- Holds the two charging strips and the main switch at the back of a mobile robot.
- Datum: panel centre, 145 mm above the floor; x across, y up.
- Dock: sprung contacts press with 10 N each at y = 0 and y = 20; 29.4 V, 6 A.
- Strips: brass, 70 x 12 x 3 mm, with M3 countersunk screws at x = ±25. Their outer faces lie 241 mm behind the robot's centre.
- Switch: round, snaps into a 20.2 mm hole, 18 mm deep; its clips grip 2.6 mm behind its collar.
- Steel bracket behind: face 226 mm from the robot's centre, M4 nuts at x = ±44, y = ±27, with a 70 x 64 mm window centred at y = -4.
- Shell opening round it: 121 x 81 mm, corners 9 mm.
- Indoors, damp cloths.
- 2,000 a year.

Live contacts at 6 A call for a plastic that insulates and doesn't feed a flame, so the panel is moulded in PC-ABS of class V0.

It is a shallow tray, 119 x 79 mm, which leaves 1 mm to the shell's opening all round. Its depth is 12 mm, the distance from the bracket to the back of the strips. The face is 2.5 mm thick, which suits the switch's clips and is stiff enough for 10 N at each contact.

The strips sit at y = 0 and 20 with 8 mm of plastic between them. The switch goes below, at y = -23, clear of the dock's contacts.

Four round wells take the fixing screws down to a 3 mm floor on the bracket. The screw heads lie deep under the face, away from the contacts, and clamp the plastic directly against steel, so the thin face isn't bent. Walls and wells have 1 degree of draft, and every hole runs in the mould's opening direction.

CAD program (build123d, mm):

```python
"""Charging panel. Its face lies on z = 0"""

import math
from build123d import *

WALL, SMALL_WALL = 3, 2.5
DRAFT = 1
CLEAR = {3: 3.4, 4: 4.5, 5: 5.5, 6: 6.6, 8: 9}  # ISO 273 medium


def square(x, y, centre=(0, 0)):
    """Four points, mirrored about a centre."""
    return [(centre[0] + i * x, centre[1] + j * y) for j in (-1, 1) for i in (-1, 1)]


PANEL = (119, 79)
PANEL_DEPTH = 12
PANEL_SCREWS = square(44, 27)
ELECTRODE_ROWS = (0, 20)
ELECTRODE_SCREW_X = 25
ROCKER_ROW, ROCKER_HOLE = -23, 20.2
UP = (0, 0, 1)


def peg(point, way, d, length, draft=0.0):
    """A round boss or hole, d across at the point, that widens by the draft along its way."""
    plane = Plane(point, z_dir=way)
    if not draft:
        return Solid.make_cylinder(d / 2, length, plane)
    return Solid.make_cone(d / 2, d / 2 + length * math.tan(math.radians(draft)), length, plane)


with BuildPart() as part:
    with BuildSketch(Plane.XY.offset(-PANEL_DEPTH)):
        RectangleRounded(*PANEL, 8)
    extrude(amount=PANEL_DEPTH, taper=DRAFT)
    with BuildSketch(Plane.XY.offset(-PANEL_DEPTH)):
        RectangleRounded(PANEL[0] - 2 * SMALL_WALL, PANEL[1] - 2 * SMALL_WALL, 8 - SMALL_WALL)
    extrude(amount=PANEL_DEPTH - SMALL_WALL, taper=DRAFT, mode=Mode.SUBTRACT)
    for x, y in PANEL_SCREWS:
        add(peg((x, y, -PANEL_DEPTH), UP, 13.5, PANEL_DEPTH - 1, DRAFT))
        add(peg((x, y, WALL - PANEL_DEPTH), UP, 9, PANEL_DEPTH, DRAFT), mode=Mode.SUBTRACT)
    with Locations(*PANEL_SCREWS):
        Hole(CLEAR[4] / 2)
    with Locations(*[(s * ELECTRODE_SCREW_X, y) for y in ELECTRODE_ROWS for s in (-1, 1)]):
        Hole(CLEAR[3] / 2)
    with Locations((0, ROCKER_ROW)):
        Hole(ROCKER_HOLE / 2)

result = part.part
```
